Please design the front half of a crawler's camera carrier. Datum: where the head's roll axis meets the front face; x sideways, z up, in mm.

- **Head, in front:** spigot 73 × 2, flange 84, M4 threads at (±22.5, −19.5) and (±18, 24). Its gears and their motor's plate reach back through the face within a 69 circle, and keep at least 7.8 from the threads' centres.
- **Lamps:** four, 20 across and 11 long, at (±52, ±29), behind 28 panes. Their frames' M3 screws are at (±38.5, ±40.5) and (±62, ±10).
- **Behind:** a tray meets you 24 back. It is 136 wide, from z −45 to 79, with a central room of 116 × 112 and M3 screws at x ±64.5, z −38, −2, 34 and 70.
- **Board inside:** holes 80 × 46, centred at z 43.

It holds 1 bar inside, in sewage. A struck lens puts 30 N·m on the front face. 150 a year.

Seal faces front and back, lamp pockets and threads all have to agree, so it is milled from one 6061-T6 plate, the room first, and anodised.

The front wall is 14 mm thick up to z 46, and 8 above that. The lamps sink 11.2 mm into it and still have 2.8 mm behind them, pierced only for their wires. That leaves a room 10 mm deep, which continues in the tray.

The opening for the gears is 71 mm across. Four lugs, 10 mm wide, stand in it for the head's M4 screws, which go in from inside, within the seal. The 73 mm bore centres the head, and an O-ring groove lies round it. Struck from the worst side, the head tips on its flange's edge, 72 mm from the farthest screw; the tilting moment and the gas then put about 260 + 120 N on that screw.

The tray seals on a 2 mm cord just outside the room. At 1 bar it pulls with about 1.4 kN, or 175 N on each of its eight screws. Each lamp pane has a groove of its own.

The part in build123d (millimetres):

```python
"""Carrier box."""

from functools import cache
from math import atan2, cos, degrees, hypot, radians, sin, tan
from build123d import *

PITCH = {2: 0.4, 2.5: 0.45, 3: 0.5, 4: 0.7, 5: 0.8, 6: 1, 8: 1.25}  # ISO 261, coarse
CLEARANCE = {2: 2.4, 2.5: 2.9, 3: 3.4, 4: 4.5, 5: 5.5, 6: 6.6}  # ISO 273
GROOVE = {1.5: (2, 1.15), 2: (2.7, 1.5)}  # O-ring cord: width and depth of its groove
DRILL_POINT = tan(radians(20)) / 2  # length of a 140 degree point, by the drill's diameter
LEAD_IN = 0.5
PLAY = 0.1
LAMP_D = 20
LAMP_L = 11
STAR_NOTCH_PCD = 17
WIRE_HOLE = 2.5
BOX_W = 136
BOX_Z = (-45, 79)
PLATE_T = 6
BOX_T = 36
BOX_FRONT = PLATE_T + BOX_T
BOX_ROOM, BOX_WALL, BROW_Z, BROW_SET = (116, 112), 14, 46, 6  # above the head the front is set back
BOX_MID, PLATE_RIM = sum(BOX_Z) / 2, 12  # the plate is a tray: its rim keeps the two edges without screws flat on the seal
BOX_JOINT = PLATE_T + PLATE_RIM
EDGE_SCREW_X = BOX_W / 2 - 3.5
PLATE_SCREWS = [(s * EDGE_SCREW_X, z) for s in (1, -1) for z in (-38, -2, 34, 70)]
FRONT_LAMP = (52, 29)
FRONT_ORING = 22.5
FRONT_LAMPS = [(sx * FRONT_LAMP[0], sz * FRONT_LAMP[1]) for sx in (1, -1) for sz in (1, -1)]
FRONT_BEZEL_SCREWS = [(x, s * z) for x, z in ((38.5, 40.5), (62, 10)) for s in (1, -1)]
HEAD_BOARD_Z = 43
HEAD_BOARD_HOLES = (80, 46)
BARREL_SPIGOT = (73, 2)
BARREL_ORING = 77
BARREL_LUG_W = 10
BARREL_SCREWS = [(s * x, y) for x, y in ((22.5, 19.5), (18, -24)) for s in (1, -1)]  # uneven, so that the head fits one way only
RIGHT = (1, 0, 0)
AHEAD = (0, 1, 0)
BACK = (0, -1, 0)


def section(*corners):
    """Half section of a turned piece from (diameter, z) corners; a third number chamfers that corner."""
    spots, points = [Vector(c[0] / 2, c[1]) for c in corners], []
    for k, corner in enumerate(corners):
        beside = (spots[k - 1], spots[(k + 1) % len(spots)])
        points += [spots[k] + (p - spots[k]).normalized() * corner[2] for p in beside] if len(corner) > 2 else [spots[k]]
    with BuildSketch(Plane.XZ) as sketch:
        Polygon(*points, align=None)
    return sketch.sketch


def block(xs, ys, zs, mode=Mode.ADD):
    """A box between two values on each axis."""
    with Locations((sum(xs) / 2, sum(ys) / 2, sum(zs) / 2)):
        Box(abs(xs[1] - xs[0]), abs(ys[1] - ys[0]), abs(zs[1] - zs[0]), mode=mode)


def both(width):
    return -width / 2, width / 2


def circle_of(pcd, count, start=0):
    return [(pcd / 2 * cos(a), pcd / 2 * sin(a)) for a in (radians(start + 360 * k / count) for k in range(count))]


def corners_of(width, height):
    return [(x, y) for x in both(width) for y in both(height)]


def sink(points, out, *corners):
    """Holes of one section, in a face that looks towards out."""
    with BuildPart() as tool:
        revolve(section((0, 0), *corners), Axis.Z)
    with Locations(*[Plane(p, z_dir=out) for p in points]):
        add(tool.part, mode=Mode.SUBTRACT)


def drilled(points, out, d, depth):
    sink(points, out, (d, 0), (d, -depth), (0, -depth))


def bored(points, out, *steps):
    """A stepped bore from (diameter, depth) pairs, with a lead-in at its mouth."""
    corners, top = [(steps[0][0] + 2 * LEAD_IN, 0)], LEAD_IN
    for d, depth in steps:
        corners, top = corners + [(d, -top), (d, -depth)], depth
    sink(points, out, *corners, (0, -top))


def blind(d, depth, core, beyond):
    """Corners of a hole that is tapped or reamed to depth, and drilled beyond."""
    return (d, -depth), (core, -depth), (core, -depth - beyond), (0, -depth - beyond - core * DRILL_POINT)


def tapped(points, out, d, depth):
    sink(points, out, (d, 0), *blind(d, depth, round(d - PITCH[d], 1), 3 * PITCH[d]))


def outline(width, height, radius, grow=0):
    """A rounded rectangle, a slot or a circle, grown all round."""
    with BuildSketch() as sketch:
        if 2 * radius < min(width, height):
            RectangleRounded(width + 2 * grow, height + 2 * grow, radius + grow)
        elif width > height:
            SlotOverall(width + 2 * grow, height + 2 * grow)
        else:
            Circle(radius + grow)
    return sketch.sketch


def stadium(length, width):
    return length, width, width / 2


def seal_groove(plane, room, cord):
    """An O-ring groove in the plane, 1 mm outside the room (width, height, corner radius) that it seals."""
    width, depth = GROOVE[cord]
    with BuildSketch(plane) as sketch:
        add(outline(*room, 1 + width))
        add(outline(*room, 1), mode=Mode.SUBTRACT)
    extrude(sketch.sketch, -depth, mode=Mode.SUBTRACT)


def inside_of(bore, cord):
    """The round room that an O-ring of that bore seals."""
    d = bore + cord - GROOVE[cord][0] - 2
    return stadium(d, d)


def lamp_holes(x, z):
    """The wires of a lamp at x, z come through two notches of its board, on the side towards z = 0."""
    return [(x + u, z - v * z / abs(z)) for u, v in circle_of(STAR_NOTCH_PCD, 6, 60)[:2]]


def lamp_pockets(points, out, through):
    drilled(points, out, LAMP_D + 0.2, LAMP_L + 0.2)
    drilled([(u, y, w) for x, y, z in points for u, w in lamp_holes(x, z)], out, WIRE_HOLE, through)


@cache
def make_carrier_box():
    """Its front carries the lamps and the head, whose gears reach into it.

    The origin is on the roll axis, 42 mm behind the front face; y points ahead and z up. BARREL_SCREWS counts its second number downwards.
    """
    back, front = Plane((0, BOX_JOINT, BOX_MID), RIGHT, BACK), Plane((0, BOX_FRONT, 0), RIGHT, AHEAD)
    reach = BARREL_SPIGOT[0] / 2 - 1
    with BuildPart() as box:
        extrude(back * outline(BOX_W, BOX_Z[1] - BOX_Z[0], 1.5), BOX_JOINT - BOX_FRONT)
        block(both(BOX_W), (BOX_FRONT - BROW_SET, BOX_FRONT), (BROW_Z, BOX_Z[1]), Mode.SUBTRACT)
        extrude(back * outline(*BOX_ROOM, 7), BOX_JOINT + BOX_WALL - BOX_FRONT, mode=Mode.SUBTRACT)
        with BuildSketch(front) as opening:  # four lugs stand in it for the barrel's screws
            Circle(reach)
            for x, y in BARREL_SCREWS:
                with Locations((1.5 * x, 1.5 * y)):
                    SlotCenterToCenter(hypot(x, y), BARREL_LUG_W, rotation=degrees(atan2(y, x)), mode=Mode.SUBTRACT)
            fillet([v for v in opening.vertices() if hypot(v.X, v.Y) > reach - PLAY and abs(v.Y) > PLAY], 3.5)
        extrude(amount=-BOX_WALL, mode=Mode.SUBTRACT)
        bored([(0, BOX_FRONT, 0)], AHEAD, (BARREL_SPIGOT[0], BARREL_SPIGOT[1] + PLAY))
        drilled([(x, BOX_FRONT, -y) for x, y in BARREL_SCREWS], AHEAD, CLEARANCE[4], BOX_WALL)
        seal_groove(back, (*BOX_ROOM, 7), 2)
        seal_groove(front, inside_of(BARREL_ORING, 1.5), 1.5)
        tapped([(x, BOX_JOINT, z) for x, z in PLATE_SCREWS], BACK, 3, 6)
        tapped([(x, BOX_FRONT - BOX_WALL, HEAD_BOARD_Z + z) for x, z in corners_of(*HEAD_BOARD_HOLES)], BACK, 3, 4.8)
        lamp_pockets([(x, BOX_FRONT, z) for x, z in FRONT_LAMPS], AHEAD, BOX_WALL)
        for x, z in FRONT_LAMPS:
            seal_groove(Plane((x, BOX_FRONT, z), RIGHT, AHEAD), inside_of(FRONT_ORING, 2), 2)
        tapped([(s * x, BOX_FRONT, z) for x, z in FRONT_BEZEL_SCREWS for s in (1, -1)], AHEAD, 3, 7)
    return box.part


result = make_carrier_box()
```
